This piece closes the lower end of a conveyor leg and takes its levelling foot. The leg is a stainless tube, 80 mm square outside with a 3 mm wall, and the piece is welded to its sawn end. The foot has an M16 stem with 2 mm pitch, on the tube's axis; it passes through into the tube and is locked by a nut from below.

Allow 1,000 N on each foot, which covers the conveyor's end and someone leaning on it. The foot is turned under load when the line is levelled. Water runs down the leg when the machine is cleaned. Two legs per machine make 40 a year.

Turning an M16 foot under load wears its thread, so the length of thread sets the thickness. At 16 mm the plate gives eight full turns. Bending hardly counts: 1,000 N in the middle of the tube's 74 mm opening causes about 6 MPa beside the threaded hole.

The plate is 90 mm square, so it stands out 5 mm all round the tube and gives the weld a ledge to lie on. Its corners have a 5 mm radius.

It is stainless 304, like the tube, for the weld and the water. The blank is laser-cut, and the central hole is then tapped right through so that the stem can rise into the leg.

The model, in CadQuery:

```python
"""Leg plate."""

import cadquery as cq

TUBE_R = 5
FOOT_PLATE_T = 16
FOOT_THREAD = 16
LEG_PLATE = (90, 10)

result = (
    cq.Workplane("XY")
    .rect(LEG_PLATE[0], LEG_PLATE[0])
    .extrude(FOOT_PLATE_T)
    .edges("|Z")
    .fillet(TUBE_R)
    .faces(">Z")
    .workplane(origin=(0, 0, FOOT_PLATE_T))
    .hole(FOOT_THREAD)
)
```
